Under a flat steel lid, 3 mm thick and 96 × 216 mm, this gasket keeps dust and spray out of the battery compartment in a welding robot's base. The compartment's opening is 66 × 150 mm with 10 mm corners, centred under the lid, and four M5 screws at ±27 mm across and ±95 mm along from that centre draw the lid down to 1.2 mm above the machined rim. Two of them are turned by hand whenever the battery is changed, so the seal must work at low force; 300 gaskets are needed a year.

The screws stand 190 mm apart along the lid, and the lid is thin. Solid rubber would need about 1 MPa, or 15 N per millimetre on each 15 mm long side. As a free beam the lid would bow by about 11 mm under that, so the middle would never be squeezed.

Soft closed-cell sponge rubber needs roughly a thirtieth of the pressure, and bows the lid by some 0.4 mm. A 2 mm sheet pressed to 1.2 mm at the screws has 0.8 mm of squeeze, so about half is left at mid-span. Closed cells keep water from soaking through.

The gasket follows the lid's outline and the opening, with four 5.5 mm holes, and is cut from flat sheet in one stroke.

CAD program (FreeCAD, mm):

```python
"""Lid gasket."""

import FreeCAD as App
import Part
from FreeCAD import Vector

CLEAR = {3: 3.4, 4: 4.5, 5: 5.5, 6: 6.6, 8: 9, 10: 11, 12: 13.5}
SPONGE_SHEET = 2  # under thin covers the gasket is soft closed-cell sponge rubber, ASTM D1056 2C1
HATCH_X = -331
HATCH_L = 66
HATCH_W = 150
LID_SCREW_X = -358
LID_SCREWS = [(u * (LID_SCREW_X - HATCH_X), v * (HATCH_W / 2 + 20)) for u in (1, -1) for v in (-1, 1)]  # thumb screws behind, low heads in front


def rounded(length, width, radius, thickness):
    box = Part.makeBox(length, width, thickness, Vector(-length / 2, -width / 2, 0))
    corners = [e for e in box.Edges if abs(e.Vertexes[0].Z - e.Vertexes[1].Z) > thickness / 2]
    return box.makeFillet(radius, corners)


def lid_outline(thickness):
    return rounded(HATCH_L + 30, HATCH_W + 66, 8, thickness)


thickness = SPONGE_SHEET
shape = lid_outline(thickness)
holes = [Part.makeCylinder(CLEAR[5] / 2, thickness, Vector(u, v, 0)) for u, v in LID_SCREWS]
openings = [rounded(HATCH_L, HATCH_W, 10, thickness)]

piece = shape
for cutter in openings + holes:
    piece = piece.cut(cutter)

result = piece
Part.show(result)
```
